- Closes a service opening in the side of a robot's head, behind which lie a SIM card and a cable socket.
- The opening is 34 x 16 mm with 4 mm corners, through a 3 mm plastic wall.
- A speaker's slot ends 23 mm from the opening's centre, along its length, and must stay free.
- Technicians open it a few times a year with bare fingers. It must not fall out while driving.
- Splashes and damp cloths reach it.
- There is one on each side of the head: 2,400 a year.

A cover that stays in by its own grip and comes out by hand wants a soft material, so this is a silicone plug, compression moulded in one piece.

The plug is 34.3 x 16.3 mm, 0.15 mm over the opening on every side. It is a hollow ring with a 2 mm wall, so it yields when pressed in. It reaches 5 mm deep, 2 mm past the wall.

With that squeeze alone, the cover could fall out while driving: silicone mouldings of this length vary by 0.3 mm or more, which can use up the whole 0.3 mm of squeeze along the plug. So the plug has a bead all round that catches behind the wall. At 3.2 mm deep it stands 0.5 mm proud of the plug, which is 0.65 mm over the opening; a plug that is 0.3 mm short still has 0.5 mm behind the wall at each end. From there the bead slopes inward to the tip, which is 0.35 mm inside the opening on every side and so starts the plug.

Outside, a 42 x 26 mm flange, 2 mm thick, laps over the edge against splashes. Its end lies 21 mm from the centre, 2 mm short of the speaker's slot. A groove with flared sides in its face would let a fingernail slip out when it pulls, so the flange has a tab for finger and thumb instead, on the end away from the speaker's slot: 12 mm wide, 8 mm long and 2 mm thick, with its underside 1 mm off the wall. Its root runs a further 4 mm back over the flange's face, because the flange's edge is rounded away just where the tab joins it. The cover must go in this way round: turned about, the tab would stand over the last 6 mm of the speaker's slot.

CAD program (CadQuery, mm):

```python
"""Port cover."""

import cadquery as cq

WALL = 3
LEAD_IN = 0.5
PORT_COVER = (42, 26, 2)
PORT_COVER_R = 5
TAB, TAB_ROOT, TAB_Z = (8, 12, 2), 4, 1  # the tab's size, how far its root runs back over the flange, and its gap to the wall
SIDE_PORT, PORT_GRIP = (34, 16), 0.15  # the opening in the head, and how far the plug is over it on every side
PLUG_L = WALL + 2
BEAD, BEAD_Z = 0.5, WALL + 0.2  # how far the bead stands off the plug, and how deep it catches


def rounded_rect(length, width, radius):
    """A centred rectangle with rounded corners."""
    return cq.Sketch().rect(length, width).vertices().fillet(radius).reset()


def plug_outline(over):
    """The opening's outline, grown by this much on every side."""
    return rounded_rect(*(v + 2 * over for v in SIDE_PORT), PORT_COVER_R - 1 + over)


cover = (
    cq.Workplane("XY")
    .placeSketch(rounded_rect(*PORT_COVER[:2], PORT_COVER_R))
    .extrude(PORT_COVER[2], taper=5)
    .faces(">Z")
    .edges()
    .fillet(1)
)
plug = cq.Workplane("XY").placeSketch(plug_outline(PORT_GRIP)).extrude(-BEAD_Z)
bead = (  # the bead, which slopes inward to the tip
    cq.Workplane("XY")
    .placeSketch(
        plug_outline(PORT_GRIP + BEAD).moved(cq.Location(cq.Vector(0, 0, -BEAD_Z))),
        plug_outline(PORT_GRIP - LEAD_IN).moved(cq.Location(cq.Vector(0, 0, -PLUG_L))),
    )
    .loft(ruled=True)
)
hollow = cq.Workplane("XY").placeSketch(plug_outline(PORT_GRIP - PORT_COVER[2])).extrude(-PLUG_L)
tab = (  # the tab; the speaker's slot lies toward -x
    cq.Workplane("XY")
    .placeSketch(rounded_rect(TAB[0] + TAB_ROOT, TAB[1], 2))
    .extrude(TAB[2])
    .translate((PORT_COVER[0] / 2 + (TAB[0] - TAB_ROOT) / 2, 0, TAB_Z))
)

result = cover.union(plug).union(bead).cut(hollow).union(tab)
```
